Two joints of a cutting robot are driven by the same servo motor, each through a spur pair. One pinion should serve both.

- Motor shaft: 19 mm, 26.5 mm long from its shoulder, with a 6 mm key and an M8 thread in its end. A 24 x 3 mm washer and a cap screw with an 8 mm high head hold the pinion.
- Mating wheels: module 2, 20 degrees. One has 100 teeth at 121 mm centres, the other 84 teeth at 105 mm.
- Wheel teeth lie 18.6 to 36.6 mm from the shaft's shoulder and may float 0.4 mm further out.
- The motor goes in with its pinion on, through a 50 mm bore that ends 41 mm past the shoulder.
- Torque 12 N m lasting, 30 N m peak, at up to 5000 rpm, in grease.
- A reducer behind each wheel divides play by at least 34.
- The shop has no gear grinder. 400 a year.

Both centre distances give the same answer: 121 - 100 = 105 - 84 = 21 teeth. The tip circle is then 46 mm and passes the 50 mm bore.

The teeth run from 18 to 38 mm, so they cover the wheel wherever it floats. A plain 34 mm hub carries them out there. The washer and screw head need 3 + 8 = 11 mm, which the 41 mm room doesn't leave beyond the teeth. They sink into a recess 25 mm wide and 11 mm deep, with 6 mm of metal left under the tooth roots. The bore that remains is 27 mm long, 0.5 mm more than the shaft, so the washer clamps the pinion and not the shaft.

Peak tooth force is 30/0.021 = 1430 N, or about 120 MPa at the root. That and the speed suit 16MnCr5, hobbed and case-hardened, with the bore ground afterwards. The teeth can't be ground, so each is cut 0.12 mm thin to allow for warp. The reducer makes that play small.

The part in build123d (millimetres):

```python
"""Main pinion."""

import math
from typing import NamedTuple
from build123d import *

Z = Vector(0, 0, 1)
HERE = Location()


def up(z):
    return Pos(0, 0, z)


def polar(r, angle, about=(0, 0)):
    return about[0] + r * math.cos(math.radians(angle)), about[1] + r * math.sin(math.radians(angle))


def box(x0, x1, y0, y1, r=0):
    """Corners (x, y, radius) of a rectangle; r is one radius or four."""
    radii = r if isinstance(r, tuple) else (r,) * 4
    return [(x, y, k) for (x, y), k in zip(((x0, y0), (x1, y0), (x1, y1), (x0, y1)), radii)]


KEY = {8: (2, 1), 11: (4, 1.8), 12: (4, 1.8), 19: (6, 2.8)}  # DIN 6885 by shaft: width, depth in the hub
LEAD_IN = 0.5
SEAL_LEAD = (2.25, 4)


class Gear(NamedTuple):
    """A keyed spur gear: hub on z = 0, teeth at the far end."""
    module: float
    teeth: int
    face: float
    length: float
    hub: float
    bore: int
    recess: tuple = ()

    def centres(self, other):
        return self.module * (self.teeth + other.teeth) / 2


MAIN_PINION = Gear(2, 21, 20, 38, 34, 19, (25, 11))
BACKLASH = 0.06  # of the module; there is no gear grinder, so it allows for the warp of case hardening


def fillets_of(corners):
    """For each corner of an outline: where its arc begins, its middle, where it ends, its radius, and whether it turns left."""
    arcs = []
    for k, (x, y, r) in enumerate(corners):
        here = Vector(x, y)
        back, ahead = ((Vector(*corners[j % len(corners)][:2]) - here).normalized() for j in (k - 1, k + 1))
        half = math.radians(back.get_angle(ahead)) / 2
        middle = here + (back + ahead).normalized() * (r / math.sin(half) - r) if r else here
        arcs.append((here + back * r / math.tan(half), middle, here + ahead * r / math.tan(half), r, ahead.cross(back).Z > 0))
    return arcs


def outline(corners, at=HERE):
    """A sketch of straight lines and corner radii."""
    arcs, edges = fillets_of(corners), []
    for (start, middle, end, r, _), following in zip(arcs, arcs[1:] + arcs[:1]):
        if r:
            edges.append(Edge.make_three_point_arc(start, middle, end))
        if (following[0] - end).length > 1e-6:
            edges.append(Edge.make_line(end, following[0]))
    return at * Face(Wire(edges))


def pad(corners, at, height, mode=Mode.ADD):
    return extrude(outline(corners, at), height, dir=Plane(at).z_dir, mode=mode)


def rod(at, d, height):
    return Solid.make_cylinder(d / 2, height, Plane(at))


def contour(steps, side, lead=0):
    """Points (r, z) along steps (start z, (d, end z), ...), outside (1) or inside (-1), with a lead-in on each proud edge."""
    z, points = steps[0], []
    for k, (d, end) in enumerate(steps[1:], 1):
        for at, way, other in ((z, 1, k - 1), (end, -1, k + 1)):
            drop = side * (d - steps[other][0]) / 2 if 0 < other < len(steps) else d
            c = 0 if drop < 0.6 else LEAD_IN if d > 20 else 0.3
            points += [(d / 2 - side * c, at), (d / 2, at + way * c)][::way] if c else [(d / 2, at)]
        z = end
    if lead:
        d, end = (steps[1][0], steps[0]) if lead < 0 else steps[-1]
        nose = [(d / 2 - SEAL_LEAD[0], end), (d / 2, end - lead * SEAL_LEAD[1])]
        points = nose + points[2:] if lead < 0 else points[:-2] + nose[::-1]
    return points


class Round(NamedTuple):
    """A turned shape: its steps outside and inside, and the end (-1 or 1) that a seal slides over."""
    outer: tuple
    inner: tuple = ()
    lead: int = 0


def turned(shape):
    inside = contour(shape.inner, -1) if shape.inner else [(0, shape.outer[0]), (0, shape.outer[-1][1])]
    return revolve(Face(Wire.make_polygon([(r, 0, z) for r, z in contour(shape.outer, 1, shape.lead) + inside[::-1]])), Axis.Z)


def tooth_outline(gear):
    """Involute teeth of 20 degrees as a hob leaves them, one tooth on +x."""
    m, pitch_r, angle = gear.module, gear.module * gear.teeth / 2, math.radians(20)
    base_r, root_r, tip_r = pitch_r * math.cos(angle), pitch_r - 1.25 * m, pitch_r + m

    def half(r):
        roll = math.acos(min(base_r / r, 1))
        return math.degrees((math.pi / 2 - BACKLASH) / gear.teeth + math.tan(angle) - angle - math.tan(roll) + roll)

    low, edges = root_r + 0.4 * m, []
    toe, step = half(low) + math.degrees(0.25 * m / root_r), 360 / gear.teeth
    for k in range(gear.teeth):
        a = k * step
        rise, fall = ([Vector(*polar(r, a + side * half(r))) for r in (low, pitch_r, tip_r)] for side in (-1, 1))
        edges += [Edge.make_line(polar(root_r, a - toe), rise[0]), Edge.make_three_point_arc(*rise), Edge.make_line(rise[2], fall[2]),
                  Edge.make_three_point_arc(*fall[::-1]), Edge.make_line(fall[0], polar(root_r, a + toe)), Edge.make_line(polar(root_r, a + toe), polar(root_r, a + step - toe))]
    return Face(Wire(edges))


def keyway(d, z0, length):
    width, depth = KEY[d]
    return pad(box(0, d / 2 + depth, -width / 2, width / 2), up(z0), length, Mode.SUBTRACT)


def gear_blank(gear, grinding=0):
    tip, bore = gear.module * (gear.teeth + 2), gear.bore - 2 * grinding
    outer = (0, (gear.hub, gear.length - gear.face), (tip, gear.length)) if gear.hub else (0, (tip, gear.length))
    return Round(outer, (0, (bore, gear.length - gear.recess[1]), (gear.recess[0], gear.length)) if gear.recess else (0, (bore, gear.length)))


gear = MAIN_PINION
blank = None

blank = blank or gear_blank(gear)
with BuildPart() as gaps:
    add(rod(up(gear.length - gear.face), gear.module * (gear.teeth + 4), gear.face))
    extrude(tooth_outline(gear), gear.length, dir=Z, mode=Mode.SUBTRACT)
with BuildPart() as wheel:
    turned(blank)
    add(gaps.part, mode=Mode.SUBTRACT)
    keyway(gear.bore, 0, blank.outer[-1][1])

result = wheel.part
```
